- Carries a swivelling plate handler beside its lift.
- Datum: swivel axis, at the lift plate's underside; x to the right, y to the rear, angles counter-clockwise from x.
- Lift plate: M5 threads at x 15.1, y -98.7 and -136.7.
- Bearing above: underside 1 mm below the datum, 70 outside, six screws M3 on a 57 circle. Its inner ring, 41.4 across, turns.
- Gearhead below: pilot 22, four M3 threads on a 28 circle.
- Stop peg: 6 across, turning at radius 43, its end 3 below the datum. It works from 207° to 70° and must be stopped 2° beyond each. An M5 x 0.5 sensor looks up at it at 207°.
- Room: the platter's rim, radius 255 round x -231.9, y -248.7; the lift's rail at x 26. Low down, the arm also passes the lift's lower stop pin, which reaches to x 22.1 at y -132.7, and dips through an opening in the deck, with edges at x -55.9 beside the bearing and x -1.9 and 23.1 beside the lift plate, to stand next to the lift's motor at x 23.0.
- Load: 30 N on the axis.
- 150 a year, indoors.

Bearing and gearhead must share one axis, so their seats are milled in one set-up, in 10 mm 6061-T6 plate. The bearing sits in a register 70.03 mm across and 1 mm deep, the gearhead's pilot in a 22.03 mm bore. Between them a recess, 47 mm across and 5 mm deep, clears the turning ring and hides the gearhead's screw heads.

A curved track, 12 mm wide and 4 mm deep, takes the peg with 1 mm below it. The track's ends are the swivel's stops, which saves separate pins. It lies 2 mm outside the bearing's register, and the 104 mm disc leaves 3 mm beyond it. The sensor's thread goes through its floor.

The neck to the lift plate is 16 mm wide, because the platter's rim passes 5 mm from one side and the lift's lower stop pin only 1 mm from the other, where the deck and the lift's motor leave 2 mm and the rail 5 mm. Its weakest section is at the outer M5 screw: 30 x 98.7 / (10.5 x 10² / 6) = 17 MPa, far below what the alloy bears.

CAD program (OpenSCAD, mm):

```openscad
// Arm.

$fn = 96;
eps = 0.01;

STATION = 47;
SWIVEL_BEARING = [20, 70, 12, 41.5, 6, 28, 3, 57];
SPIGOT_PLAY = 0.03;
SWIVEL_DRIVE = [42.3, 34, 40, 30, 22, 28, 3, 8, 30];
POST_X = 278;
POST_T = 20;
LIFT_CAR = [58.8, 32, 16, 4, 25, 25, 4];
RAIL_X = POST_X - POST_T / 2;
SWIVEL_R = 340;
SWING = STATION + 90;
OVERSWING = 2;
SWIVEL_AT = [SWIVEL_R * cos(STATION), SWIVEL_R * sin(STATION)];
REGISTER_H = 1;  // centres the bearing on the gearhead
ARM_T = 10;
ARM_R = 52;
RECESS_D = 47;
RECESS_H = 5;
PEG_R = 43;
PEG_ANGLE = -20;
PEG_D = 6;
TRACK_W = 12;
TRACK_H = 4;
SLIDE_T = 10;
SLIDE_Y = [98, 162];
SLIDE_X = RAIL_X - LIFT_CAR[2];
ARM_SCREWS = [for (y = [112, 150]) [SLIDE_X - SLIDE_T / 2, y]];
CLEAR_3 = 3.4;
CLEAR_5 = 5.5;
FILLET_R = 6;

function polar(r, angle) = [r * cos(angle), r * sin(angle)];

function circle_of(d, count, start = 0) =
    [for (k = [0 : count - 1]) polar(d / 2, start + k * 360 / count)];

function arc(centre, r, from, to, n) =
    [for (i = [0 : n]) centre + polar(r, from + (to - from) * i / n)];

// Holes down into the top face
module drill(points, d, depth) {
    for (p = points)
        translate([p[0], p[1], -depth])
            cylinder(d = d, h = depth + eps);
}

// Round-ended slot along an arc, from angle a to a larger angle b
module slot_arc(r, a, b, w) {
    polygon(concat(
        arc([0, 0], r + w / 2, a, b, 96),
        [for (i = [1 : 47]) polar(r, b) + polar(w / 2, b + 180 * i / 48)],
        arc([0, 0], r - w / 2, b, a, 96),
        [for (i = [1 : 47]) polar(r, a) + polar(w / 2, a + 180 + 180 * i / 48)]
    ));
}

PEG_HOME = STATION + 180 + PEG_ANGLE;
TRACK_PAST = OVERSWING - (TRACK_W - PEG_D) / 2 / PEG_R * 180 / PI;
SWIVEL_SENSOR = polar(PEG_R, PEG_HOME);  // the peg covers it while the handler faces the stacker, and on to the stop
GEAR_SCREWS = circle_of(SWIVEL_DRIVE[5], 4, 45);

x = SLIDE_X - SWIVEL_AT[0];
y = SLIDE_Y[0] + 4 - SWIVEL_AT[1];

module plan() {
    // outer corners, then inner corners, rounded
    offset(r = FILLET_R) offset(delta = -FILLET_R)
        offset(r = -FILLET_R) offset(delta = FILLET_R)
            union() {
                circle(ARM_R, $fn = 192);
                polygon([[x - 15, y], [x + 1, y], [x + 1, 0], [-ARM_R / 2, 0],
                         [-ARM_R / 2, -ARM_R], [x - 15, -75]]);
            }
}

module arm() {
    difference() {
        translate([0, 0, -ARM_T])
            linear_extrude(height = ARM_T)
                plan();

        translate([0, 0, -TRACK_H])
            linear_extrude(height = TRACK_H + eps)
                slot_arc(PEG_R, PEG_HOME - TRACK_PAST - SWING, PEG_HOME + TRACK_PAST, TRACK_W);  // its ends stop the swivel

        drill([[0, 0]], SWIVEL_BEARING[1] + SPIGOT_PLAY, REGISTER_H);
        drill([[0, 0]], RECESS_D, RECESS_H);

        drill([[0, 0]], SWIVEL_DRIVE[4] + SPIGOT_PLAY, ARM_T + eps);
        drill(GEAR_SCREWS, CLEAR_3, ARM_T + eps);
        drill([for (p = ARM_SCREWS) p - SWIVEL_AT], CLEAR_5, ARM_T + eps);
        // the last two are tapped
        drill(circle_of(SWIVEL_BEARING[7], SWIVEL_BEARING[4]), 3, ARM_T + eps);
        drill([SWIVEL_SENSOR], 5, ARM_T + eps);
    }
}

arm();
```
